Inside the lower end of a laser marker's hollow column, a block ties the column to the base plate. It also carries the pivot of a folding height probe.

- Datum: the column's middle on the plate; y rear, z up.
- Column: 72 × 30 mm inside; M4 screws through its rear wall at x ±18, z 8 and 35.
- Plate: M5 bolts from below at x ±30, y ±9.
- Load: 2.7 N·m tipping the column forward.
- Lift motor: its underside is at z 45.
- Probe: a 7 mm spindle along x at y -2, z 39, from x -28.5 to -8.5. Its 8 mm wide arm leaves forward at x -18. An angle sensor, 2.5 × 6 × 10 mm, faces the spindle's left end.
- An 8 mm cable tube moves up and down at x 18.5, y 0. Fixed wires pass at the left end.
- The harness is already complete with plugs when this part is fitted.
- Make 1,000 a year.

The block must join column and plate firmly, yet go on over wires that already have their plugs. I mill it from 6061-T6, 71.7 × 29.7 × 44 mm, which slips into the column and ends 1 mm below the motor.

All cable ways are open at one side. A 32 mm wide slot, open to the front, clears the moving tube by at least 1.5 mm, and a 10 mm groove in the left end takes the fixed wires. A rear web 8.85 mm thick joins everything and holds the M4 threads.

The arm has its own slot, 8.4 mm wide. The walls on either side, 6.8 and 5.8 mm thick, share one 7 mm bore, so the spindle is held on both sides of the arm. The groove widens at the bore's end to seat the sensor.

Four M5 threads, 13 mm deep, stand near the two ends. The tipping moment puts at most 2.7 / 0.018 = 150 N on the rear pair.

The model, in CadQuery:

```python
"""Column foot. Its ways are open at one side, so that it goes on over the finished harness.

The block stands on z = 0, the plate's top. The z of COL_FOOT_SCREWS and PROBE_Z count from the desk, 55 mm (TABLE) lower.
"""

import cadquery as cq

SIDES = (1, -1)
PITCH = {1.6: 0.35, 2: 0.4, 2.5: 0.45, 3: 0.5, 4: 0.7, 5: 0.8}  # ISO 261 coarse
LEAD_IN = 0.3
SHELL_Z = 5
SHELL_H = 47
PLATE_REBATE = 2.5
PLATE_LIFT = 0.5
PLATE_Z = SHELL_Z + SHELL_H + PLATE_LIFT - PLATE_REBATE
PLATE_T = 5
TABLE = PLATE_Z + PLATE_T
COL_W = 76
COL_D = 34
COL_WALL = 2
BLOCK_PLAY = 0.3  # in the unmachined tube
BLOCK_W, BLOCK_D, BLOCK_R = COL_W - 2 * COL_WALL - BLOCK_PLAY, COL_D - 2 * COL_WALL - BLOCK_PLAY, 2
COL_FOOT_H = 44
COL_FOOT_SCREWS = [(s * 18, z) for s in SIDES for z in (63, 90)]  # x, z on the rear wall
COL_BOLTS = [(a * 30, b * 9) for a in SIDES for b in SIDES]
WIRE_GROOVE = (10, -29)
PROBE_X, PROBE_Y, PROBE_Z = -18, -2, 94  # the pivot
PROBE_S = 8
SPINDLE_D = 7
FOOT_SLOTS, FOOT_WEB_Y = [(PROBE_X - PROBE_S / 2 - 0.2, PROBE_X + PROBE_S / 2 + 0.2), (-8, 24)], 6  # for the arm and for the harness: x from, to; their floor


def bore(point, d, depth):
    """H7 seat with a lead-in, from point towards +x."""
    r = d / 2
    return (
        cq.Workplane("XY", origin=point)
        .polyline([(0, 0), (0, r + LEAD_IN), (LEAD_IN, r), (depth, r), (depth, 0)])
        .close()
        .revolve(360, (0, 0), (1, 0))
    )


def tap(points, d, depth):
    """Blind threads up from z = 0; the tap drill goes two pitches further."""
    thread = cq.Workplane("XY").pushPoints(points).circle(d / 2).extrude(depth)
    drill = cq.Workplane("XY").pushPoints(points).circle((d - PITCH[d]) / 2).extrude(depth + 2 * PITCH[d])
    return thread.union(drill)


wide, floor = WIRE_GROOVE
pivot_z = PROBE_Z - TABLE

foot = (
    cq.Workplane("XY")
    .box(BLOCK_W, BLOCK_D, COL_FOOT_H, centered=(True, True, False))
    .edges("|Z")
    .fillet(BLOCK_R)
)

for x0, x1 in FOOT_SLOTS:
    foot = foot.cut(
        cq.Workplane("XY", origin=(x0, -BLOCK_D, 0))
        .box(x1 - x0, BLOCK_D + FOOT_WEB_Y, COL_FOOT_H, centered=False)
    )

groove = (
    cq.Workplane("YZ", origin=(floor, 0, 0))
    .center(0, COL_FOOT_H / 2)
    .rect(wide, COL_FOOT_H)
    .extrude(-BLOCK_W)
)
spindle_way = (
    cq.Workplane("YZ", origin=(floor, 0, 0))
    .center(PROBE_Y, COL_FOOT_H)
    .slot2D(2 * (COL_FOOT_H - pivot_z) + wide, wide, 90)
    .extrude(-BLOCK_W)
)
foot = foot.cut(groove.union(spindle_way))

foot = foot.cut(bore((floor, PROBE_Y, pivot_z), SPINDLE_D, -floor))
foot = foot.cut(tap(COL_BOLTS, 5, 13))

screws = (
    cq.Workplane("XZ", origin=(0, FOOT_WEB_Y, 0))
    .pushPoints([(x, z - TABLE) for x, z in COL_FOOT_SCREWS])
    .circle(4 / 2)
    .extrude(-(BLOCK_D / 2 - FOOT_WEB_Y))
)
foot = foot.cut(screws)

result = foot
```
